Under a gel tank's lid, a platinum cathode 0.25 mm thick must hang level in a cassette's buffer chamber, 18.5 mm below the lid's ceiling and about 112 mm long. Measured from the first of two 2.9 mm fixing screws, at the ceiling, the second is 149.5 mm along and 6 mm lower; the chamber's inside runs from 20 to 155 mm along, its rim is 9 mm below the ceiling, and it is open 13 mm to one side of the screws' line and 5 mm to the other. A contact strip 7 mm wide and 1.5 thick lies square across the first screw and must not twist, nothing may hang lower than 22 mm because the lid is stood on a bench, and 8,000 are needed yearly, alike for left and right.

A thin blade suits a chamber only 18 mm wide, so the carrier is a 3 mm polycarbonate moulding, parted along its middle. It ends 21.5 mm down, 0.5 mm short of the bench. At the first screw a shallow arm passes 3 mm over the chamber's rim, and the blade drops to full depth only inside.

An arch 104 mm wide and 5.5 high opens the lower edge, so the wire runs free in the buffer between two feet. One 1.2 mm hole brings it through the blade and a pair ties its far end. Lugs 8 mm wide take the screws. The first has a channel 7.3 mm wide and 1 mm deep that keeps the contact strip square. The blade is the same on both faces, so one pattern serves both chambers. Four windows run through it along the mould's pull.

CAD program (CadQuery, mm):

```python
"""Upper carrier, z up. The origin is at the lid's ceiling on the screws' line, 87.5 mm along from the first screw, midway along the chamber."""

import cadquery as cq

DRAFT = 1
HANGER_H = 6
SCREW_CLEAR = 3.2
LACE_HOLE = 1.2
LACE_PITCH = 3
BLADE, LUG_W, LUG_T = 3, 8, 2.4
CONTACT_X = -87.5
HANGER_X = 62
UPPER_W, UPPER_H, UPPER_ARM, UPPER_KNEE, UPPER_ARCH = 59, 21.5, 6, 66, (104, 5.5)
WINDOW, WINDOW_PITCH, WINDOW_Z = (20.5, 6), 26.5, -10
CATHODE_X = 56
CATHODE_Z = -18.5
CHANNEL = (12, 1)
STRIP_W = 7

arm, shin = CONTACT_X + CHANNEL[0] / 2, UPPER_ARCH[1] + 2 - UPPER_H
channel_x = CONTACT_X - CHANNEL[0] / 2
channel_wall = (CHANNEL[0] - STRIP_W - 0.3) / 2

# Lugs as (left, top, width, height)
lugs = [
    (channel_x, 0, CONTACT_X + 1.5 * LUG_W + 2 - channel_x, LUG_T),
    # A channel keeps the contact square
    (channel_x, 0, channel_wall, LUG_T + CHANNEL[1]),
    (arm - channel_wall, 0, channel_wall, LUG_T + CHANNEL[1]),
    (HANGER_X - LUG_W / 2 - 3, -HANGER_H, LUG_W + 3, LUG_T),
]

# Blade with its windows, arch and lacing holes
carrier = (
    cq.Workplane("XZ")
    .polyline([
        (arm, 0), (arm, -UPPER_ARM), (-UPPER_KNEE, -UPPER_ARM), (-UPPER_W, shin), (-UPPER_W, -UPPER_H),
        (UPPER_W, -UPPER_H), (UPPER_W, shin), (UPPER_W - 1.5, shin + 2), (UPPER_W - 1.5, 0),
    ])
    .close()
    .extrude(BLADE / 2, both=True)
    .edges("|Y").edges("<Z").fillet(2)
)
arch = (
    cq.Workplane("XZ", origin=(0, 0, -UPPER_H))
    .rect(UPPER_ARCH[0], 2 * UPPER_ARCH[1])
    .extrude(BLADE, both=True)
    .edges("|Y").fillet(3)
)
windows = (
    cq.Workplane("XZ", origin=(0, 0, WINDOW_Z))
    .rarray(WINDOW_PITCH, 1, 4, 1)
    .rect(*WINDOW)
    .extrude(BLADE, both=True)
    .edges("|Y").fillet(1.5)
)
lacing = (
    cq.Workplane("XZ")
    .pushPoints([(-CATHODE_X, CATHODE_Z), (CATHODE_X, CATHODE_Z), (CATHODE_X, CATHODE_Z + LACE_PITCH)])
    .circle(LACE_HOLE / 2)
    .extrude(BLADE, both=True)
)
carrier = carrier.cut(arch).cut(windows).cut(lacing)

# Screw lugs, to both sides of the blade
for left, top, width, height in lugs:
    x, z = left + width / 2, top - height / 2
    core = cq.Workplane("XZ", origin=(x, 0, z)).rect(width, height).extrude(BLADE / 2, both=True)
    side = (
        cq.Workplane("XZ", origin=(x, -BLADE / 2, z))
        .rect(width, height)
        .extrude((LUG_W - BLADE) / 2, taper=DRAFT)
    )
    carrier = carrier.union(core).union(side).union(side.mirror("XZ"))

screws = (
    cq.Workplane("XY")
    .pushPoints([(CONTACT_X, 0), (HANGER_X, 0)])
    .circle(SCREW_CLEAR / 2)
    .extrude(UPPER_H, both=True)
)
result = carrier.cut(screws)
```
